- Job: keeps two ball bearings apart on the upright tool shaft of a soldering robot, and passes the shaft nut's clamping force from one inner ring to the other.
- Shaft: 15.012 mm where the bearings sit.
- Bearings: size 6002. Their inner rings are 20.4 mm across at the shoulder, and shields begin just outside that. The facing sides must stand 36.5 mm apart.
- The lower outer ring rests on a shoulder in the housing. The upper one floats under a wave spring with 1.5 mm of room.
- Clamping force: up to 4 kN along the shaft.
- It turns with the shaft, at up to 50 rpm, indoors and without lubrication of its own.
- Yearly need: 150.

This is a plain sleeve in compression, and what counts is that its ends are parallel: a crooked end would tilt the inner rings and bend the shaft. It is turned from 303 stainless, bored and faced to 36.5 mm. Stainless needs no plating, which would alter the faces.

The 15.2 mm bore slides over the 15.012 mm seat with 0.19 mm of play, so the sleeve doesn't fight the bearings for the shaft's position. Outside it measures 18.6 mm, 0.9 mm inside the ring's shoulder all round, and so can't rub on a shield.

That leaves 90 mm² of section; 4,000 / 90 = 44 MPa, far below yield. A small error in length does no harm, because the upper outer ring floats and the wave spring takes it up.

CAD program (build123d, mm):

```python
"""Inner spacer."""

from math import radians, sin, tan
from build123d import *

PX, PY, PZ = Vector(1, 0, 0), Vector(0, 1, 0), Vector(0, 0, 1)


def frame(origin, x, z):
    return Plane(origin, x_dir=x, z_dir=z).location


SLIDE_H = 60
R_BEARING_W = 9
R_SEAT_Z = -26
R_TOP_Z = SLIDE_H / 2 - 1.5
INNER_SPACER = (18.6, 15.2)
SPACER_L = R_TOP_Z - R_SEAT_Z - 2 * R_BEARING_W


def contour(corners):
    """A closed wire through corners (x, y) or (x, y, radius)."""
    spots, runs = [Vector(*c[:2]) for c in corners], []
    for k, (corner, at) in enumerate(zip(corners, spots)):
        if len(corner) > 2 and corner[2]:
            back, on = (spots[k - 1] - at).normalized(), (spots[(k + 1) % len(spots)] - at).normalized()
            half, r = radians(back.get_angle(on)) / 2, corner[2]
            runs.append([at + back * (r / tan(half)), at + (back + on).normalized() * (r / sin(half) - r), at + on * (r / tan(half))])
        else:
            runs.append([at])
    edges = []
    for run, after in zip(runs, runs[1:] + runs[:1]):
        if len(run) == 3:
            edges.append(Edge.make_three_point_arc(*run))
        if (after[0] - run[-1]).length > 1e-6:
            edges.append(Edge.make_line(run[-1], after[0]))
    return Wire(edges)


def facing(spots, direction, lift=0):
    """A place at each spot, its z along direction, and moved that way by lift."""
    across = PY if abs(direction.X) > 0.9 else (PX - direction * direction.X)
    return [frame(Vector(spot) + direction * lift, across, direction) for spot in spots]


def turned(profile, spots=((0, 0, 0),), direction=PZ, mode=Mode.ADD):
    """Revolves a profile of (diameter, height), once at each spot."""
    sketch = Plane.XZ.location * Face(contour([(p[0] / 2, *p[1:]) for p in profile]))
    with Locations(*facing(spots, direction)):
        add(Solid.revolve(sketch, 360, Axis.Z), mode=mode)


def rod(d, start, end, spots=((0, 0, 0),), direction=PZ, bore=0, mode=Mode.ADD):
    turned([(bore, start), (d, start), (d, end), (bore, end)], spots, direction, mode)


sizes = INNER_SPACER
length = SPACER_L

with BuildPart() as tube:
    rod(sizes[0], 0, length, bore=sizes[1])

result = tube.part
```
